At the back of a tray machine a post carries one end of a cross beam, on which an air press is mounted. We need 200 a year.

The post stands on a rail 40 mm wide. Two bought corner brackets hold it, one on each side along the rail, each with an M6 screw 18 mm above the rail. The beam is 40 mm square and lies against the side of the post that faces the infeed. An M6 hand knob passes through it and reaches 10 mm beyond. The operator must be able to clamp the beam's centreline anywhere from 163 to 238 mm above the rail.

Every stroke pushes this end of the beam upward with 157 N, acting 82.5 mm from the post's middle toward the infeed. Keep the post below 300 mm. Damp, dusty shed.

Clamping at any height calls for a continuous slot, so I use T-slot profile rather than a tube with a row of holes. A nut in the slot takes the beam's knob, and the slots on the same pair of sides take the corner brackets' screws. The post therefore needs no machining beyond two saw cuts.

The section is 60 × 40 mm. The 40 mm side matches the rail's width. The 60 mm side lies along the rail, because the press bends the post that way, with 157 × 0.0825 = 13 N m.

The length is 260 mm. With the beam at its highest, its upper edge is at 258 mm, and the nut is still fully inside the slot. Bought 6063-T6 profile comes anodised, which suits the damp.

CAD program (CadQuery, mm):

```python
"""Rear post."""

import cadquery as cq

RAIL_WIDE = 40
CORE = 6.8
PROFILE_R = 3
SLOT_40 = [(5.7, -1), (4.1, 0.6), (4.1, 2.5), (10, 2.5), (10, 7.6), (4, 13.6)]  # slot 8: half width, depth
POST_WIDE = 60
POST_HIGH = 260
POST_WALL = 4.5


def slot_cutter(reach, angle):
    """T-slot cutter for the face at distance reach from the axis, turned from +Y by angle."""
    half = [(u, reach - v) for u, v in SLOT_40]
    outline = half + [(-x, y) for x, y in half[::-1]]
    return cq.Workplane("XY").polyline(outline).close().extrude(POST_HIGH).rotate((0, 0, 0), (0, 0, 1), angle)


wall = RAIL_WIDE / 2 - POST_WALL
void_half = [(14.4, 5), (21.4, 12), (28, 12), (28, wall - 1), (27, wall), (12, wall), (12, 11.4), (6.4, 5.8)]
void = (
    cq.Workplane("XY")
    .polyline(void_half + [(x, -y) for x, y in void_half[::-1]])
    .close()
    .extrude(POST_HIGH)
)

post = (
    cq.Workplane("XY")
    .box(POST_WIDE, RAIL_WIDE, POST_HIGH, centered=(True, True, False))
    .edges("|Z")
    .fillet(PROFILE_R)
    .faces(">Z")
    .workplane(origin=(0, 0, POST_HIGH))
    .hole(CORE)
)

for reach, angle in [(RAIL_WIDE / 2, 0), (POST_WIDE / 2, 90), (RAIL_WIDE / 2, 180), (POST_WIDE / 2, 270)]:
    post = post.cut(slot_cutter(reach, angle))

result = post.cut(void).cut(void.mirror("YZ"))
```
